This part closes the back and the bottom of a control console that hangs on a cabinet's side, and carries the console's weight. Zero is the console's upper back edge at mid-length; all else lies outward and below.

The front panel's inner face is 212.5 mm out, and its lower edge 224 mm down. The sloping top's underside is about 1.6 mm down at the back. Two end plates stand 1,227 mm apart.

The cabinet has M6 threads 170 and 550 mm to each side of the middle, at 63 and 143 mm down. They may be off by 2 mm. Their screws have thick washers 17 mm across. Four steel pads, 50 mm wide, 196 mm high and 3 mm thick, are welded to this part's back, one at each pair of threads and with the same holes; they hold it 3 mm off the cabinet. A cable loom comes through a 50 mm grommet hole, 360 mm to one side and 118 mm down.

The console weighs about 15 kg, and a student may lean on its front edge with 300 N. Forty a year, indoors.

Back and bottom meet at a right angle, so one sheet with one fold does both and leaves no seam along the loaded corner. It is 1.5 mm DC01, cut by laser and folded to an inside radius of 1.5 mm.

The tray is 1,227 mm long, to fit between the end plates. Its floor runs to 212.5 mm and butts against the front panel. Its back stops 2 mm below the datum, just under the sloping top, where the two are welded.

The leaning load and the weight give about 64 + 16 = 80 N m. Four screw pairs, 80 mm apart in height, take this with 250 N on each upper screw, which the washers spread over the sheet. The eight holes are 10 mm, so an M6 screw can move 2 mm each way to meet its thread. The loom's hole is cut in the same pass.

The model, in CadQuery:

```python
"""Console tray."""

import cadquery as cq

SIDES = (-1, 1)
FLOAT_HOLE = 10
TOP = 870
SKIN, LID_T = 1.5, 2
TUBE = 40
FRAME_HIGH = TOP - LID_T
HEADER_Z = 622
HANGER_L = FRAME_HIGH - HEADER_Z - 2 * TUBE
HANGER_Z = HEADER_Z + TUBE + HANGER_L / 2
BEARER_Y = 170
HANGER_YS, CONSOLE_SCREW_PITCH = (-550, -BEARER_Y, BEARER_Y, 550), 80
LOOM_Y, LOOM_Z, LOOM_D = 360, 730, 50  # way from the cabinet into the console
CONSOLE_L = 1230
CONSOLE_W = 214
CONSOLE_H = 224
CONSOLE_Z = 848
SHELL_L = CONSOLE_L - 2 * SKIN

# The section of a bent strip, with an inside radius of SKIN
tray = (
    cq.Workplane("XZ")
    .moveTo(0, -2)
    .lineTo(0, -CONSOLE_H + 2 * SKIN)
    .tangentArcPoint((2 * SKIN, -CONSOLE_H), relative=False)
    .lineTo(CONSOLE_W - SKIN, -CONSOLE_H)
    .lineTo(CONSOLE_W - SKIN, -CONSOLE_H + SKIN)
    .lineTo(2 * SKIN, -CONSOLE_H + SKIN)
    .tangentArcPoint((SKIN, -CONSOLE_H + 2 * SKIN), relative=False)
    .lineTo(SKIN, -2)
    .close()
    .extrude(SHELL_L / 2, both=True)
)

screw_holes = (
    cq.Workplane("YZ")
    .pushPoints([(y, HANGER_Z - CONSOLE_Z + s * CONSOLE_SCREW_PITCH / 2) for y in HANGER_YS for s in SIDES])
    .circle(FLOAT_HOLE / 2)
    .extrude(SKIN)
)
loom_hole = cq.Workplane("YZ").center(LOOM_Y, LOOM_Z - CONSOLE_Z).circle(LOOM_D / 2).extrude(SKIN)

result = tray.cut(screw_holes).cut(loom_hole)
```
